On a red 1:50 crane model, a black ribbed grille covers the slope between the engine hood and the deck. Measured from the hood's top front edge, the slope starts 1.4 mm below it and falls to the deck 8.3 mm ahead and 7.7 mm below; it is 24.5 mm wide at the top, and two 2.2 mm upright holes enter it 3.5 mm ahead of the edge and 6 mm to each side of the middle. The grille carries no load beyond a finger's touch, stands indoors, should end flush with the hood's top, and is needed 10,000 times a year.

A black part on a red casting is cheapest as its own moulding, because the casting then needs no masking. ABS moulded in black needs no paint.

The panel is 24.4 mm wide and starts level with the hood's top. Its underside follows the slope and runs on for 1.5 mm over the deck, which covers the corner at the slope's foot. It is 1.1 to 1.3 mm thick, square to the slope.

Seven grooves, 0.8 mm wide and up to 0.3 mm deep, run down the slope at 3 mm pitch and leave the ribs between them. They are open upward, so they draw with the mould.

Two 2 mm pegs point straight down into the holes with 0.2 mm of play for glue. They lie along the draw too, and their tops follow the slope, 0.2 mm inside the panel all round. Flat tops 3.7 mm below the hood's top would not do, since the sloping underside at the pegs' rear is only 3.3 mm below it. This would leave a wedge-shaped gap over the rear of each peg, up to 0.4 mm high and 0.5 mm deep, which would lock the panel in the mould. Flat tops 0.4 mm higher would close the gap, but stand 0.3 mm up in the grooves at the pegs' front; the sloping tops stay 1 mm below the grooves. The mould thus needs no slides and parts along the underside.

CAD program (OpenSCAD, mm):

```openscad
// Hood panel.

$fn = 96;

DECK = 35;
HOOD = 42.7;
HOOD_FRONT = -47.5;
SLOPE_FOOT = -39.2;
PANEL_PEGS = [[-44, -6], [-44, 6]];
PANEL_PEG_D = 2;

run = SLOPE_FOOT - HOOD_FRONT;
drop = HOOD - 1.4 - DECK;
eps = 0.01;

// Extrudes an x-z profile along y, centred on y = 0
module across(width) {
    rotate([90, 0, 0])
        linear_extrude(height = width, center = true)
            children();
}

module groove() {
    end = run + 1.5;
    slope = (0.85 + drop) / end;
    across(0.8)
        polygon([
            [-eps, -0.3 + eps * slope],
            [end + eps, -1.15 - drop - eps * slope],
            [end + eps, 1],
            [-eps, 1]
        ]);
}

module panel() {
    difference() {
        across(24.4)
            polygon([
                [0, -1.4],
                [run, -1.4 - drop],
                [run + 1.5, -1.4 - drop],
                [run + 1.5, -0.9 - drop],
                [0, 0]
            ]);

        for (y = [-9:3:9])
            translate([0, y, 0])
                groove();
    }
}

module pegs() {
    for (p = PANEL_PEGS)
        translate([p[0] - HOOD_FRONT, p[1], -7])
            cylinder(d = PANEL_PEG_D, h = 7);
}

// The pegs end along the slope, 0.2 inside the panel and below its grooves
module above_pegs() {
    across(24.4)
        polygon([[0, -1.2], [run, -1.2 - drop], [run, 1], [0, 1]]);
}

union() {
    panel();
    difference() {
        pegs();
        above_pegs();
    }
}
```
